The tool hose ends on a post beside the robot's tool flange. Design the half clamp that ties this post to the flange, so that customers can turn it to any angle or take it off without drilling.

From the flange's axis: the neck to grip is 220 mm across, with 22 mm of plain length behind a 250 mm rim. The opposite half clamp is 20 mm thick and has an M8 thread at 147 mm on each side. The post is a 30 mm round steel bar that points straight out and starts at 152 mm, its centre line 10 mm behind the rim.

The hose pulls with up to 460 N, 320 mm from the axis, in any direction. Expect water jets and knocks. Four hundred a year.

The clamp must not slip: 460 N × 0.32 m = 147 Nm. Two M8 screws at 15 kN each press the half rings on with 30 kN. With a friction of 0.15 that holds 2 × 0.15 × 30 kN × 0.11 m = 990 Nm, so plain clamping is enough.

It is all one flat outline, so I laser-cut it from 20 mm S235 plate, which fits the 22 mm neck. The ring is 26 mm wide. It stops 1.5 mm short of the middle, so the screws draw it onto the neck before the halves can meet. The ears reach out to 162 mm and have 9 mm holes drilled through them.

A tapered lug rises to 208 mm, with a 30 mm slot that holds 56 mm of the post. The round bar is wider than the plate is thick, so it leaves a groove along both faces of the slot for the weld. The clamp is painted after welding.

The part in CadQuery (millimetres):

```python
"""Upper clamp."""

import cadquery as cq

FLANGE_NECK = 220
CLAMP_T = 20
CLAMP_OUT = 136
EAR, EAR_HIGH = 162, 22
SLIT = 1.5
SCREWS = 147
POST_SEAT = 152
LUG = 208
CLEARANCE = {8: 9}
POST_D = 30

ears = (
    cq.Workplane("XY")
    .box(2 * EAR, 2 * EAR_HIGH, CLAMP_T, centered=(True, True, False))
    .edges("|Z")
    .fillet(4)
)

lug = (
    cq.Workplane("XY")
    .polyline([(-52, 120), (52, 120), (24, LUG), (-24, LUG)])
    .close()
    .extrude(CLAMP_T)
    .edges("|Z")
    .edges(">Y")
    .fillet(4)
)

post_slot = (
    cq.Workplane("XY", origin=(0, POST_SEAT, 0))
    .box(POST_D, LUG + 1 - POST_SEAT, CLAMP_T, centered=(True, False, False))
)

bore = cq.Workplane("XY").circle(FLANGE_NECK / 2).extrude(CLAMP_T)

lower_half = (
    cq.Workplane("XY", origin=(0, -200, 0))
    .box(400, 200 + SLIT, CLAMP_T, centered=(True, False, False))
)

clamp_bolts = (
    cq.Workplane("XZ", origin=(0, EAR_HIGH, CLAMP_T / 2))
    .pushPoints([(-SCREWS, 0), (SCREWS, 0)])
    .circle(CLEARANCE[8] / 2)
    .extrude(EAR_HIGH)
)

half = (
    cq.Workplane("XY")
    .circle(CLAMP_OUT)
    .extrude(CLAMP_T)
    .union(ears)
    .union(lug)
    .cut(post_slot)
    .cut(bore)
    .cut(lower_half)
    .cut(clamp_bolts)
)

result = half
```
